- Carries the motor that drives a brush roller by toothed belt. It stands on top of the roller's housing, at the housing's left end.
- Datum: the roller's axis and the housing's left end face.
- The housing's top is 45.5 mm above the axis. It is 2 mm aluminium sheet and runs from 38 mm ahead of the axis to 49 mm behind.
- Motor axis: 24.8 mm behind and 76.5 mm above, a belt centre distance of 80.4 mm. The belt must be tensioned along that line.
- Motor face: 20 mm boss, four M4 threads on a 38 mm circle, body 57 mm across.
- A belt cover needs an M4 thread 10 mm ahead of and 67.5 mm above the axis.
- Load: the motor weighs 1.2 kg, centred 50 mm inboard, with 5 g shocks at door sills.
- 200 a year.

The plate is a small bracket with a heavy motor hanging off one face. I cut it from 4 mm 5052 aluminium, the housing's own alloy, and weld its lower edge to the housing's top. Its outer face is flush with the end face.

The welded edge is 41 mm long. A 5 g shock gives 58 N × 50 mm = 2.9 Nm, and 2,900/(41 × 4²/6) = 27 MPa in the plate. That is low enough even for metal softened by welding.

The housing's 2 mm top is the weakest section. Without a gusset it would take the same moment at the plate's foot, and 2,900/(41 × 2²/6) = 106 MPa is well over the 65 MPa or so at which softened 5052 yields. The plate alone would bend the housing at a hard sill. So a gusset of 4 mm sheet, 15 mm high and 50 mm long, runs inboard from the front end of the welded edge, ahead of the motor, and is welded to the plate and the housing's top. Even alone the gusset takes the moment at 2,900/(4 × 15²/6) = 19 MPa. It reaches as far inboard as the motor's centre, so the housing's top is left with the 58 N as a plain push, 25 mm from its front edge and 62 mm from its rear one. That is 58 × 25 × 62/87 = 1,030 Nmm, and over a 40 mm strip of the top 1,030/(40 × 2²/6) = 39 MPa.

The motor's body clears the housing's top by 2.5 mm, and by less than 1 mm when it is slid right down. So on the inside the plate's weld ends 15 mm short of the edge's rear end. On the outside it runs the whole length and is ground flush.

The belt is tensioned by sliding the motor. Its four screws sit in slots 8.5 × 4.5 mm that point along the belt's line and give about 2 mm each way. The boss has a 26 × 22 mm slot, so the screws' slots end the movement first.

The laser cuts all the slots in one pass with the outline, and the gusset from the same sheet. Only the cover's M4 hole is tapped afterwards.

CAD program (CadQuery, mm):

```python
"""Motor plate, drawn where it sits in the robot: x runs to the left from the robot's middle, y to the rear from its drive axle, z up from the floor.
The roller's axis lies at y = -350, z = 32.5, and the housing's left end face at x = 215."""

import math
import cadquery as cq

LEFT = (1, 0, 0)
CLEAR = {3: 3.4, 4: 4.5, 5: 5.5, 6: 6.6}  # clearance holes, ISO 273
ROLLER_D = 68
ROLLER_Y = -350
BRISTLE_BITE = 1.5
ROLLER_Z = ROLLER_D / 2 - BRISTLE_BITE
DECK_Z = (7.5, 78)
DECK_HALF = 215
GUARD_SCREW = [(-315, 42), (-360, 100)]
BELT_CENTRES = 80.4
BELT_ANGLE = 72
BRUSH_MOTOR = (ROLLER_Y + BELT_CENTRES * math.cos(math.radians(BELT_ANGLE)), ROLLER_Z + BELT_CENTRES * math.sin(math.radians(BELT_ANGLE)))
LUG_T = 4
GUSSET = (50, 15)  # length inboard, height

BELT_WAY = (0, math.cos(math.radians(BELT_ANGLE)), math.sin(math.radians(BELT_ANGLE)))
MOTOR = cq.Plane(origin=(DECK_HALF, *BRUSH_MOTOR), xDir=BELT_WAY, normal=LEFT)

y, z = BRUSH_MOTOR
x, top = DECK_HALF - LUG_T, DECK_Z[1]

plate = (
    cq.Workplane("YZ", origin=(x, 0, 0))
    .polyline([(y - 40, top), (y + 1, top), (y + 30, z - 20), (y + 30, z + 30), (y - 26, z + 30), (y - 44, z - 4)])
    .close()
    .extrude(LUG_T)
)

# gusset, ahead of the motor
gusset = cq.Workplane("XY", origin=(x - GUSSET[0], y - 40, top)).box(GUSSET[0], LUG_T, GUSSET[1], centered=False)
plate = plate.union(gusset)

motor_cuts = (
    cq.Workplane(MOTOR)
    .slot2D(26, 22)
    .extrude(-LUG_T)
)
motor_slots = (
    cq.Workplane(MOTOR)
    .polarArray(19, 45, 360, 4, rotate=False)
    .slot2D(CLEAR[4] + 4, CLEAR[4])  # to tension the belt
    .extrude(-LUG_T)
)
plate = plate.cut(motor_cuts).cut(motor_slots)

guard_holes = (
    cq.Workplane("YZ", origin=(DECK_HALF, 0, 0))
    .pushPoints(GUARD_SCREW[1:])
    .circle(4 / 2)
    .extrude(-LUG_T)
)
plate = plate.cut(guard_holes)

result = plate
```
